Two status lamps sit on the board behind each SFP+ cage of a switch, where nobody can see them. Bring their light to the port panel.

Positions are from the cage's mouth and middle, and over the board. The lamps are at 56 back, 4.9 to each side, and up to 1 mm high. The panel's outer face is 1 mm back from the mouth, with a window 3.6 mm square for each lamp, centred at height 13.6. The cage between is 48.8 long, and its roof is at 9.85. The board is 1.6 thick and offers one 2 mm hole at 51.5 back, on the middle line. The piece must stay put for ten years, at up to 85 °C inside the case. Two go in each switch, 40,000 a year.

Clear polycarbonate carries the light and stands the heat. It is injection moulded in a polished tool.

Each lamp gets its own bar, 3 mm square, which leaves 0.3 mm round it in the window. The bars run 2.25 mm above the cage's roof and end flush with the panel's face. Over the lamp a face at 45° turns the light. Polycarbonate reflects totally beyond about 39°, so the face needs no coating. A leg runs down from it to 1.3 mm over the board, just clear of the lamp.

A cross bar joins the two bars behind the cage, so one piece and one fixing serve both lamps. It stands on a slightly conical post with a 1.9 mm peg through the board. The peg's end is melted into a head 3.2 mm across, which needs no screw or glue.

The part in OpenSCAD (millimetres):

```openscad
// Light pipe. Two bars over a cage, each with a mirror face above its lamp, on a peg that is heat-staked under the board.

$fn = 96;
eps = 0.01;

DRAFT = 0.5;
BOARD_T = 1.6;
CAGE_Y = -1;
PIPE = 3;
PIPE_X = 4.9;
PIPE_Z = 13.6;
PIPE_Y = 56;
PEG_Y = 51.5;
PEG_D = 2;
PEG_HEAD = [3.2, 0.7];
staked = true;

under = PIPE_Z - PIPE / 2;
half = PIPE / 2;
peg = PEG_D - 0.1;
head_d = PEG_HEAD[0];
head_high = PEG_HEAD[1];

leg_high = under - 1.3;
foot = PIPE - 2 * leg_high * tan(DRAFT);

d = staked ? head_d : peg;
head_end = -BOARD_T - head_high * pow(head_d / d, 2);

// Side view (y, z above the underside), as wide as the pipe
module pipe_profile(points) {
    translate([PIPE_X, 0, under])
        rotate([90, 0, 90])
            linear_extrude(height = PIPE, center = true)
                polygon(points);
}

module bar() {
    pipe_profile([
        [-CAGE_Y, 0],
        [PIPE_Y + half, 0],
        [PIPE_Y - half, PIPE],
        [-CAGE_Y, PIPE]
    ]);
}

// Drafted leg, in one piece with the wedge behind the mirror face
module leg() {
    hull() {
        pipe_profile([
            [PIPE_Y - half, 0],
            [PIPE_Y + half, 0],
            [PIPE_Y - half, PIPE]
        ]);
        translate([PIPE_X - foot / 2, PIPE_Y - foot / 2, under - leg_high])
            cube([foot, foot, eps]);
    }
}

module bridge() {
    translate([-PIPE_X, PEG_Y - 3.4 / 2, under])
        cube([2 * PIPE_X, 3.4, 2]);
}

module post() {
    translate([0, PEG_Y, 0])
        rotate_extrude()
            polygon([
                [0, head_end],
                [d / 2, head_end],
                [d / 2, -BOARD_T],
                [peg / 2, -BOARD_T],
                [peg / 2, 0],
                [1.45, 0],
                [1.6, under],
                [1.6, under + eps],
                [0, under + eps]
            ]);
}

union() {
    for (side = [0, 1])
        mirror([side, 0, 0]) {
            bar();
            leg();
        }
    bridge();
    post();
}
```
